We need the large gear that drives the hollow roll reducer in a robot's forearm; 3,000 a year.

Datum is the reducer's input flange, measured away from the reducer. That flange is 80 mm across, with a 65 mm pilot standing 3 mm proud and six M3 threads on a 72 mm circle. The driving pinion has 51 teeth, module 1, 20°, on a centre distance of 69 mm, with its teeth from 12 to 23 mm. A 60 x 75 x 8 lip seal sits from 23.5 to 31.5 mm and runs on your part. A fixed lip begins at 34 mm.

A tube that turns only slowly, 53 mm outside, passes through the middle and must never be touched: wrist cables lie inside it. Grease is on the reducer's side of the seal, and none may get past. On assembly the gear enters through a 93 mm bore. Motor peak is 3.8 N m at the pinion; your gear turns at up to 3,420 rpm.

A 69 mm centre distance at module 1 makes 138 teeth in all, so this gear has 87. It measures 89 mm over the tips and passes the 93 mm bore.

The load is light: 3.8 N m on the pinion's 25.5 mm radius is 149 N, about 34 MPa at the roots of a 10 mm face. The seal decides the steel. Its lip rubs at π x 0.06 x 3,420 / 60 = 10.7 m/s, so the part is case-hardened 16MnCr5 with a ground 60 mm track, tapered at the end to 57.5 mm for the lip.

The bore is 55.1 mm, which leaves 1.05 mm round the slow tube and 2.45 mm of wall under the track. The blank is turned from tube, since most of a solid bar would end as chips.

The six M3 screws are sunk 7 mm into the web between track and teeth. Their heads thus lie on the grease side, and no hole opens on the dry side of the seal. The flange joint has no sealing ring of its own, so it must be tested for weeping.

CAD program (FreeCAD, mm):

```python
"""Roll gear. Its axis is x. The reducer's input flange, the brief's datum, lies at x = 216.5, and the brief's distances
run from there toward -x."""

import math
import FreeCAD as App
import Part
from FreeCAD import Vector

CLEARANCE = 3.4
COUNTERBORE = 6.5
AXIS = Vector(1, 0, 0)


def polar(radius, angle, level):
    return Vector(level, radius * math.cos(math.radians(angle)), radius * math.sin(math.radians(angle)))


def ring(diameter, count, level):
    """Evenly spaced points on a bolt circle."""
    return [polar(diameter / 2, 360 * k / count, level) for k in range(count)]


def gear_face(module, teeth, backlash, level):
    """The section of a 20 degree involute spur gear, one tooth pointing along y; the tips run a little past the blank."""
    pitch, pressure = module * teeth / 2, math.radians(20)
    base, root, tip = pitch * math.cos(pressure), pitch - 1.25 * module, pitch + 1.15 * module

    def half(radius):
        roll = math.acos(min(base / radius, 1))
        return math.degrees((math.pi * module / 2 - backlash) / (2 * pitch) + math.tan(pressure) - pressure - math.tan(roll) + roll)

    def arc(*points):
        return Part.Arc(*(polar(r, a, level) for r, a in points)).toShape()

    radii, edges = (root, (root + tip) / 2, tip), []
    step = 360 / teeth
    for k in range(teeth):
        at = k * step
        edges.append(arc(*((r, at - half(r)) for r in radii)))
        edges.append(arc(*((tip, at + a) for a in (-half(tip), 0, half(tip)))))
        edges.append(arc(*((r, at + half(r)) for r in reversed(radii))))
        edges.append(arc(*((root, at + a) for a in (half(root), step / 2, step - half(root)))))
    return Part.Face(Part.Wire(edges))


BACKLASH = 0.08  # comes off the teeth of each gear ahead of a reducer
SEAL_LEAD_IN = (57.5, 4)  # end and length of the taper that opens the lip
NOSE_FACE = 274
ROLL_MODULE = 1
ROLL_GEAR_TEETH = 87
ROLL_GEAR_FROM = 194
ROLL_GEAR_TO = 204
ROLL_UNIT_LENGTH = 62.5
ROLL_BORE = 55.1
ROLL_INPUT_D = 65
ROLL_INPUT_PILOT = 3
ROLL_OUTPUT_FACE = NOSE_FACE + 2
ROLL_INPUT_FACE = ROLL_OUTPUT_FACE - ROLL_UNIT_LENGTH + ROLL_INPUT_PILOT
ROLL_SEAL = (60, 75, 8)
ROLL_CHAMBER_FLOOR = ROLL_GEAR_FROM - 1
ROLL_SEAL_FROM = ROLL_CHAMBER_FLOOR - ROLL_SEAL[2]
ROLL_HUB_FROM, ROLL_INPUT_FLANGE, ROLL_INPUT_CIRCLE = ROLL_SEAL_FROM - 1, 80, 72

# The turned profile as (radius, level), with the outside corners broken
edge = 0.4
hub, tip, flange = ROLL_SEAL[0] / 2, ROLL_MODULE * (ROLL_GEAR_TEETH + 2) / 2, ROLL_INPUT_FLANGE / 2
bore, pilot = ROLL_BORE / 2, ROLL_INPUT_D / 2
pilot_floor = ROLL_INPUT_FACE - ROLL_INPUT_PILOT - 0.5
outside = [
    (SEAL_LEAD_IN[0] / 2, ROLL_HUB_FROM),
    (hub, ROLL_HUB_FROM + SEAL_LEAD_IN[1]),
    (hub, ROLL_GEAR_FROM),
    (tip - edge, ROLL_GEAR_FROM),
    (tip, ROLL_GEAR_FROM + edge),
    (tip, ROLL_GEAR_TO - edge),
    (tip - edge, ROLL_GEAR_TO),
    (flange, ROLL_GEAR_TO),
    (flange, ROLL_INPUT_FACE - edge),
    (flange - edge, ROLL_INPUT_FACE),
]
inside = [
    (bore + edge, ROLL_HUB_FROM),
    (bore, ROLL_HUB_FROM + edge),
    (bore, pilot_floor - edge),
    (bore + edge, pilot_floor),
    (pilot, pilot_floor),
    (pilot, ROLL_INPUT_FACE - edge),
    (pilot + edge, ROLL_INPUT_FACE),
]
points = [Vector(level, r, 0) for r, level in inside + outside[::-1]]
profile = Part.Face(Part.makePolygon(points + points[:1]))
gear = profile.revolve(Vector(0, 0, 0), AXIS, 360)

# Counterbores and clearance holes of the M3 screws
seat = ROLL_GEAR_FROM + 7
for p in ring(ROLL_INPUT_CIRCLE, 6, ROLL_GEAR_FROM):
    gear = gear.cut(Part.makeCylinder(COUNTERBORE / 2, seat - ROLL_GEAR_FROM, p, AXIS))
for p in ring(ROLL_INPUT_CIRCLE, 6, seat):
    gear = gear.cut(Part.makeCylinder(CLEARANCE / 2, ROLL_INPUT_FACE + 0.5 - seat, p, AXIS))

# Gaps between the teeth
width = ROLL_GEAR_TO - ROLL_GEAR_FROM
rim = Part.makeCylinder(tip + 1, width, Vector(ROLL_GEAR_FROM, 0, 0), AXIS)
teeth = gear_face(ROLL_MODULE, ROLL_GEAR_TEETH, BACKLASH, ROLL_GEAR_FROM).extrude(AXIS * width)
gaps = rim.cut(teeth)

result = gear.cut(gaps)
Part.show(result)
```
